- Shows from the front how far an actuator's shaft has turned. It moves with the clamp jaw, 51 degrees each way.
- Datum: the shaft's axis; z = 0 on the jaw's front face; -x is the direction of the hand lever.
- The 12.7 mm shaft passes through the middle and stands out in front.
- Jaw: 1.9 mm steel with two 2.5 mm holes at x -1.5, y ±16.7. There is 5 mm of free room behind it once the clamp's bolt is in; before that there is 15 mm, up to the jaw's rear flange.
- The lever's arm, 17.5 mm wide, runs out along -x with its top at z 2.3.
- The actuator's box stands beside it, its wall 19 mm from the axis on the +x side.
- No load but a knock; indoors, and must be easy to see.
- 5,000 a year.

The shaft fills the centre, so the pointer is a ring around it. The box's wall is 19 mm away; at 36.5 mm across, the ring turns past it with about 1 mm to spare. Its wall is 2.8 mm at the front and 2.6 mm at the jaw, enough to root the two pegs.

The ring is 11.5 mm high, which lifts the arrow to the front, 6 mm clear of the lever's arm. The arrow reaches 27 mm from the axis along the lever, and a short mark on the opposite side of the ring points inward.

Orange PC-ABS, injection moulded, shows up well and can be heat-staked. The 2.2 mm pegs go through the jaw and are formed into 4.4 mm heads behind it, less than 1 mm high. This is done before the clamp's bolt goes in, with a hot tip that reaches in from the side, since the jaw's rear flange is in the way of a straight one. That saves two screws and leaves nothing to work loose. The ring's faces are drafted so that it leaves the mould easily.

The model, in CadQuery:

```python
"""Pointer."""

import math
import cadquery as cq

THIN = 1.9
DRAFT = 1
POINTER_D, POINTER_WALL, POINTER_H, POINTER_TIP, PEG, PEG_D = 36.5, 2.8, 11.5, -27, (-1.5, 16.7), 2.2

staked = True

r, pegs = POINTER_D / 2, [(PEG[0], PEG[1]), (PEG[0], -PEG[1])]
outer, inner = r - 0.1, r - POINTER_WALL
flare = POINTER_H * math.tan(math.radians(DRAFT * 0.6))

# Drafted ring
pointer = (
    cq.Workplane("XZ")
    .polyline([(inner + flare, 0), (outer, 0), (outer + flare, POINTER_H), (inner, POINTER_H)])
    .close()
    .revolve(360, (0, 0), (0, 1))
)

# Pointing finger, and the short tab opposite
top = cq.Workplane("XY", origin=(0, 0, POINTER_H))
finger = (
    top.polyline(
        [(POINTER_TIP, -1), (-r, -1.5), (4.5 - r, -1.2), (4.5 - r, 1.2), (-r, 1.5), (POINTER_TIP, 1)]
    )
    .close()
    .extrude(-3)
)
tab = top.center(r - 2.75, 0).rect(3.5, 2.4).extrude(-3)
pointer = pointer.union(finger).union(tab)

# Pegs, with their heads once staked
peg_length = THIN + (0 if staked else 1.5 * PEG_D)
pointer = pointer.union(cq.Workplane("XY").pushPoints(pegs).circle(PEG_D / 2).extrude(-peg_length))
if staked:
    heads = cq.Workplane("XY", origin=(0, 0, -THIN)).pushPoints(pegs).circle(PEG_D).extrude(-1.5 * PEG_D / 4)
    pointer = pointer.union(heads)

result = pointer
```
